Two round rails run under a drone's frame and carry its tail, rear legs and battery. Hangers hold the rails, ten to an aircraft, 2,000 a year.

Datum: the frame plate's underside, directly above the rail's axis.
- Rail: carbon tube, 12 mm outside, axis 9 mm below the datum. It is pushed in endwise after the hangers are on the plate, then has to be gripped without play and without crushing.
- Plate: 2 mm thick, 3.4 mm holes 10 mm to either side of the rail, screws from above.
- Under most hangers, another plate or a standoff is screwed on with M3 from below, on the line of the outboard hole. Its top is 18 mm below the datum.
- A hard landing presses the rail up with 170 N at one hanger and pulls it down with 115 N at the next.
- Four of the hangers sit under the tail's own plate, 28 mm apart along each rail. The same landing puts 55 N on each rear foot, 108 mm behind the last hanger. There the rail pulls down with 55 x 136 / 28, about 270 N, and at the hanger in front of it presses up with about 210 N.
- Mass counts.

One screw must hold the hanger while the rail slides in, and another must grip the rail later. So one side is solid and the other is slit.

The solid side has an M3 thread through its full 18 mm. A screw from above fixes the hanger, and one from below carries whatever hangs there. The slit side has a clearance hole above its 1 mm slit and a thread below. Its screw passes the frame plate, closes the 12.1 mm bore on the rail and also ties that side to the plate, which helps against the pull of up to 270 N. Taken as a beam between the two screws, 20 mm apart, the metal under the bore then sees 270 x 20 / 4 = 1,350 N mm, or about 116 MPa, under half the yield strength of 6061-T6.

The piece is 28 mm across and only 8 mm along the rail. It keeps about 3 mm of metal above and below the bore and at least 2.2 mm beside the screws. Milled 6061-T6 takes the fine threads and a true bore. Chamfers of 0.4 mm at both mouths let the carbon tube enter without fraying.

The model, in CadQuery:

```python
"""Rail hanger. Screwed under a plate by its +y side; the screw on the slit side pinches the rail, which runs along x.

The origin is on the rail's axis and z points up, so the plate's underside, the datum, is at z = 9.
"""

import cadquery as cq

M3_CLEAR = 3.4
SLIT = 1
LEAD_IN = 0.4
RAIL_D = 12
RAIL_PLAY = 0.1
HANGER_T, HANGER_H, HANGER_SPAN = 8, 18, 10


hanger = (
    cq.Workplane("XY")
    .slot2D(2 * HANGER_SPAN + HANGER_T, HANGER_T, 90)
    .extrude(HANGER_H / 2, both=True)
    .faces(">X")
    .workplane(origin=(0, 0, 0))
    .hole(RAIL_D + RAIL_PLAY)
    .faces("<X or >X")
    .edges("%CIRCLE")
    .chamfer(LEAD_IN)
)
hanger = (
    hanger.faces(">Z")
    .workplane(origin=(0, 0, 0))
    .pushPoints([(0, HANGER_SPAN), (0, -HANGER_SPAN)])
    .hole(2 * 1.5)
    .faces(">Z")
    .workplane(origin=(0, 0, 0))
    .pushPoints([(0, -HANGER_SPAN)])
    .hole(M3_CLEAR, HANGER_H / 2)
    .cut(cq.Workplane("XY").box(HANGER_T, 2 * HANGER_SPAN, SLIT).translate((0, -HANGER_SPAN, 0)))
)

result = hanger
```
